A moulded cover hides each side of a robot's elbow, but its screws don't line up with any metal. Give them something to screw into.

The elbow axis is the datum, with x along the cover, away from the shoulder. The casting carries four M4 posts, 25 mm high, at (48.2, ±68.8) and (-85, ±66). The cover's M4 screws arrive at (53, 0), (-53, 0), (-118, 0) and (-70, ±50), and seat 29 mm above the casting.

Beyond the axis the cover leaves room to a radius of 90 mm about it. A grease nipple stands 24 mm off the axis, and its head reaches 30.5 mm above the casting.

The cover weighs under 0.5 kg and sees 2 g at most. One bracket goes on each side of the elbow, and the sides are mirror images. Dry. 1,200 a year.

The posts end at 25 mm and the cover seats at 29, so a flat plate 4 mm thick bridges the two with no bends. That thickness also holds almost six turns of M4 thread, so the five cover screws need no nuts. The load is about 10 N, far below what such a plate carries.

I laser cut it from S235 as a six-sided outline round the outer holes. The corners at the two posts nearest the cover's wall have a radius of only 5.5 mm, which keeps them 89.5 mm from the axis, just inside the room. A 70 mm hole in the middle clears the grease nipple and saves weight.

The hole pattern is symmetrical about the x axis, and its five threads run right through. One plate, turned over, therefore serves both sides. Zinc plating protects it.

The part in FreeCAD (millimetres):

```python
"""Elbow cover bracket."""

import math
import FreeCAD as App
import Part
from FreeCAD import Vector


def polar(r, angle, about=(0, 0)):
    return about[0] + r * math.cos(math.radians(angle)), about[1] + r * math.sin(math.radians(angle))


def both(size, about=0):
    return about - size, about + size


MIDDLE = [(0, 0)]
CLEAR = {2.5: 2.9, 3: 3.4, 4: 4.5, 5: 5.5, 6: 6.6, 8: 9, 10: 11, 12: 14}
BRACKET_T = 4
ELBOW_POSTS = [polar(84, 55), polar(84, -55), (-85, -66), (-85, 66)]  # along and across the cover
WELLS = [(53, 0), (-53, 0), (-118, 0)]
POCKETS = [(-88, v, 54, 16, 0, 18) for v in both(50)]
OUTLINE = [(53, 0, 14), (*ELBOW_POSTS[0], 5.5), (*ELBOW_POSTS[3], 6), (-118, 0, 12), (*ELBOW_POSTS[2], 6), (*ELBOW_POSTS[1], 5.5)]
HOLES = [(ELBOW_POSTS, CLEAR[4]), (MIDDLE, 70)]
TAPPED = [(WELLS + [polar(p[5], p[4], p[:2]) for p in POCKETS], 4)]


def band(circles):
    """The face inside a band laid counter-clockwise round circles (x, y, r)."""
    rings = [(Vector(x, y, 0), r) for x, y, r in circles]
    pairs = list(zip(rings, rings[1:] + rings[:1]))
    ways = [math.atan2((b - a).y, (b - a).x) - math.acos((ra - rb) / (b - a).Length) for (a, ra), (b, rb) in pairs]
    lines = []
    for k, ((a, ra), (b, rb)) in enumerate(pairs):
        sweep_angle = (ways[k] - ways[k - 1]) % math.tau
        first, middle, last = (Vector(math.cos(t), math.sin(t), 0) for t in (ways[k - 1], ways[k - 1] + sweep_angle / 2, ways[k]))
        lines += [Part.Arc(a + first * ra, a + middle * ra, a + last * ra).toShape(),
                  Part.LineSegment(a + last * ra, b + last * rb).toShape()]
    return Part.Face(Part.Wire(lines))


def pierce(shape, points, d, low, high):
    return shape.cut([Part.makeCylinder(d / 2, high - low, Vector(x, y, low)) for x, y in points])


sheet = band(OUTLINE).extrude(Vector(0, 0, BRACKET_T))
for points, d in HOLES + TAPPED:
    sheet = pierce(sheet, points, d, 0, BRACKET_T)

result = sheet
Part.show(result)
```
